Each of three pivots in a robot's linkage has a 15 mm pin with a head at one end. At the other end, your part must draw the stack on the pin tight: it presses on the inner ring of the last bearing and keeps centred on it.

Datum is that ring's end face.
- Ring: bore 15, its edge broken by 0.5; face at least 20 in outside diameter
- Pin: ends 2 mm inside the ring, with an M6 thread along its axis
- Grease cap: leaves a room 24 in diameter and 5.5 high above the datum, for everything including the screw

The clamp load is about 9 kN. The pivots swing to and fro under up to 4.9 kN across the pin, and the stack mustn't work loose. Grease all round, no water. Quantity: 300 a year.

Height decides this part. An M6 cap screw has a 6 mm head, which alone is more than the 5.5 available, so the screw is countersunk and the plate is thick enough to swallow it: 4.5 mm. That leaves 1 mm under the cap.

The outside is 20, as wide as the ring's face allows. Between the broken edges, from 16 to 19.4, some 95 mm² bear on the ring: 9,000 / 95 = 95 MPa. A spigot of 14.9 × 1.5 centres the plate in the ring's bore and stays 0.5 clear of the pin, so all the clamp load goes into the ring.

The countersink is 13.4 wide and 3.4 deep, with a 6.6 bore below it. The cone tries to spread the plate, so I use heat-treated 42CrMo4. It is round throughout: turned and parted from bar, then faced and countersunk.

The model, in build123d:

```python
"""End plate. It bears on the inner ring at z = 0, and its spigot centres it there."""

from build123d import *

HUB_PLAY = 0.1
LEAD_IN = 0.5
CLEAR = {3: 3.4, 4: 4.5, 5: 5.5, 6: 6.6, 10: 11}
SUNK_HEAD = {6: (13.4, 4)}  # ISO 10642: head, key
LINK_BEARING = (15, 28, 18)
END_PLATE = (20, 4.5)
END_SPIGOT = 1.5


def half_section(*corners, lead_in=LEAD_IN):
    """A turned section through corners (diameter, z), with a lead-in on each outside corner that has room for one."""
    points = [Vector(d / 2, z) for d, z in corners]
    sense = sum(a.cross(b).Z for a, b in zip(points, points[1:] + points[:1]))
    broken = []
    for before, point, after in zip(points[-1:] + points[:-1], points, points[1:] + points[:1]):
        a, b = before - point, after - point
        size = min(lead_in, 0.3 * a.length, 0.3 * b.length)
        if point.X > 0 and size >= 0.2 and b.cross(a).Z * sense > 0 and abs(a.dot(b)) < 1e-6:
            broken += [point + a.normalized() * size, point + b.normalized() * size]
        else:
            broken.append(point)
    with BuildSketch(Plane.XZ) as sketch:
        with BuildLine():
            Polyline(*broken, close=True)
        make_face()
    return sketch.sketch


(outside, thickness), spigot, head = END_PLATE, LINK_BEARING[0] - HUB_PLAY, SUNK_HEAD[6][0]
with BuildPart() as plate:
    revolve(half_section((CLEAR[6], -END_SPIGOT), (spigot, -END_SPIGOT), (spigot, 0), (outside, 0), (outside, thickness), (head, thickness),
                         (CLEAR[6], thickness - (head - CLEAR[6]) / 2), lead_in=0.3))

result = plate.part
```
